Design the cam that lifts and lowers a small belt table once per turn of its shaft, at up to 100 rpm.

The shaft is 20 mm, with a key 6 mm wide and 14 mm long that stands 2.5 mm proud. The follower is a roller 19 mm across and 11 mm wide, guided straight up and down above the shaft. Look at the shaft so that it turns anticlockwise. At 0 degrees the key points to 3 o'clock and the roller's centre is 80.5 mm above the shaft's axis.

Heights against that position, with θ the shaft's angle:

- 300 to 360 degrees: 5(1 − cos θ) mm, in step with a cutter
- by 80 degrees: 26 mm down
- until 210 degrees: held there
- by 300 degrees: back on the first curve

Weight and springs hold the roller down with up to 300 N. Sideways thrust on the guides should be small: keep the pressure angle below 30 degrees. Parts of the carriage pass 100 mm from the axis. 150 a year.

Only the two transitions are free. I use a harmonic law for both, blended with the cutter's curve, so the table starts and stops without a jump in speed. The steepest point then has a pressure angle of about 24 degrees.

The profile follows from the roller's centre path, offset by its 9.5 mm radius. It lies 45 mm from the axis during the dwell and about 74 mm at the peak, clear of the carriage.

The cam is 15 mm thick, which covers the 11 mm roller and gives the 14 mm key its full length. The keyway is cut 2.8 mm above the bore, so the key bears on its sides and not on its top.

At 300 N the contact pressure is modest, roughly 360 MPa, but the track is rolled over millions of times. I therefore take C45 steel, milled from plate, broached, hardened and then ground in the bore, since hardening moves it.

The part in CadQuery (millimetres):

```python
"""Table cam."""

from math import cos, pi, radians, sin
import cadquery as cq

SHAFT_Z = 540
SHAFT_D = 20
THROW = 5
CAM_T = 15
HOLLOW_L = 78
KEY = 6
KEY_TOP = 2.8
CAM_BASE = 45
TABLE_DROP = 26
FOLLOWER_D = 19
LIFT_TIMING = (0, 80, 210, 300)  # the table leaves the cutter's head, is down, starts up and follows the head again


def turned(point, angle, about=(0, 0)):
    x, y, a = point[0] - about[0], point[1] - about[1], radians(angle)
    return about[0] + x * cos(a) - y * sin(a), about[1] + x * sin(a) + y * cos(a)


def share(angle, timing):
    """How much of a cam's stroke is made; the law is harmonic."""
    start, out, back, home = timing
    part = min(max((angle % 360 - start) / (out - start), 0), 1) - min(max((angle % 360 - back) / (home - back), 0), 1)
    return (1 - cos(pi * part)) / 2


def table_at(angle):
    """The table sinks with the cutter's head until the cut, then drops away."""
    head = THROW * (1 - cos(radians(angle)))
    return head - (head + TABLE_DROP) * share(angle, LIFT_TIMING)


FOLLOWER_Z = SHAFT_Z + CAM_BASE + FOLLOWER_D / 2 + TABLE_DROP


def keyed_bore(d=SHAFT_D):
    keyway = cq.Workplane("XY").box(d / 2 + KEY_TOP, KEY, HOLLOW_L, centered=(False, True, False))
    return cq.Workplane("XY").circle(d / 2).extrude(HOLLOW_L).union(keyway)


def roller(angle):
    return 0, FOLLOWER_Z - SHAFT_Z + table_at(angle)


def pitch(angle):
    return cq.Vector(*turned(roller(angle), -angle))


def flank(angle):
    along = (pitch(angle + 0.1) - pitch(angle - 0.1)).normalized()
    return pitch(angle) + along.cross(cq.Vector(0, 0, 1)) * (FOLLOWER_D / 2)


start = flank(360)
profile = cq.Workplane("XY").moveTo(start.x, start.y)
for angle in range(360, 0, -10):
    profile = profile.threePointArc(flank(angle - 5), flank(angle - 10))

cam = profile.close().extrude(CAM_T).cut(keyed_bore())

result = cam
```
